When a small walking robot resets its feet it sits on its belly, and this part is what touches the table. The belly is a painted nylon shell with two parallel round lobes running fore and aft, each of 10.15 mm radius, with axes 17 mm apart. Between them the shell is filled to a shallow valley, 0.7 mm deep and of about 42 mm radius. The shell is 35 mm long and its end edges are rounded to 0.8 mm. A slot 5.6 mm wide crosses the underside, with a rubber band in it 0.6 mm below the lobes' surface and about level with the valley's, which must never reach the table. The part has to grip smooth table tops, leave them unmarked and wear slowly under the robot's 4.4 N, with 24 N when someone leans on it. It is used indoors, and 50 are made a year.

Grip on a smooth table calls for rubber, and a sheet can follow both lobes because they curve in one direction only. Natural rubber is cut flat by laser and bent as it is glued on, so it needs no mould.

The sheet is 1.5 mm thick, which gives some wear before the shell shows and still bends easily round a 10 mm radius. It is 33 mm long, just inside the shell's rounded ends, so its edges are glued down on straight surface. It also bridges the slot and keeps the band off the table.

Across the belly it wraps each lobe to 50° outward from straight down and ends in a straight 3 mm flap. Between the lobes it follows the shallow valley, in a gentle reverse bend of about 47 mm radius. That leaves at most 0.1 mm under it for the glue to fill.

The part in FreeCAD (millimetres):

```python
"""Skid pad. Rubber sheet wrapped under the shell's two lobes.

x runs across, y fore and aft and z up; the origin is midway between the lobes, 14.72 mm above their axes.
"""

import FreeCAD as App
import Part
from FreeCAD import Vector
from math import cos, radians, sin, tan

PRINT_PLAY = 0.3
CELL_D = 17
WRAP = 0.15
CELLS = [(x * CELL_D, 0) for x in (-1, 0, 1)] + [(x * CELL_D / 2, -CELL_D * sin(radians(60))) for x in (-1, 1)]
PACK_R = CELL_D / 2 + WRAP
BELLY_WALL = 1.2
ROOM_R = PACK_R + PRINT_PLAY
LOBE_R = ROOM_R + BELLY_WALL
SKID_T, SKID_L, SKID_WRAP, SKID_DIP, SKID_FLAT, SKID_FLAP = 1.5, 33, 50, 7, 1.6, 3


def under_lobe(radius, angle, on=0):
    """A point round the axis of the lobe on the +x side, angle outward from straight down, and on along the tangent."""
    x, z = CELLS[4]
    a = radians(angle)
    return Vector(x + radius * sin(a) + on * cos(a), 0, z - radius * cos(a) + on * sin(a))


def across(p):
    """The same point on the -x side."""
    return Vector(-p.x, p.y, p.z)


def skin(r):
    """The edges of one side of the sheet, from the tip of the -x flap to the tip of the +x flap."""
    flat = under_lobe(r, -SKID_DIP, -SKID_FLAT)
    # the dip between the lobes runs on tangent from the flats
    crest = Vector(0, 0, flat.z + flat.x * tan(radians(SKID_DIP / 2)))
    start, bottom, stop = [under_lobe(r, a) for a in (-SKID_DIP, 0, SKID_WRAP)]
    tip = under_lobe(r, SKID_WRAP, SKID_FLAP)
    return [
        Part.LineSegment(across(tip), across(stop)).toShape(),
        Part.Arc(across(stop), across(bottom), across(start)).toShape(),
        Part.LineSegment(across(start), across(flat)).toShape(),
        Part.Arc(across(flat), crest, flat).toShape(),
        Part.LineSegment(flat, start).toShape(),
        Part.Arc(start, bottom, stop).toShape(),
        Part.LineSegment(stop, tip).toShape(),
    ]


inner, outer = [under_lobe(r, SKID_WRAP, SKID_FLAP) for r in (LOBE_R, LOBE_R + SKID_T)]
edges = skin(LOBE_R)
edges.append(Part.LineSegment(inner, outer).toShape())
edges.extend(reversed(skin(LOBE_R + SKID_T)))
edges.append(Part.LineSegment(across(outer), across(inner)).toShape())

profile = Part.Face(Part.Wire(edges))
profile.translate(Vector(0, -SKID_L / 2, 0))
pad = profile.extrude(Vector(0, SKID_L, 0))

result = pad
Part.show(result)
```
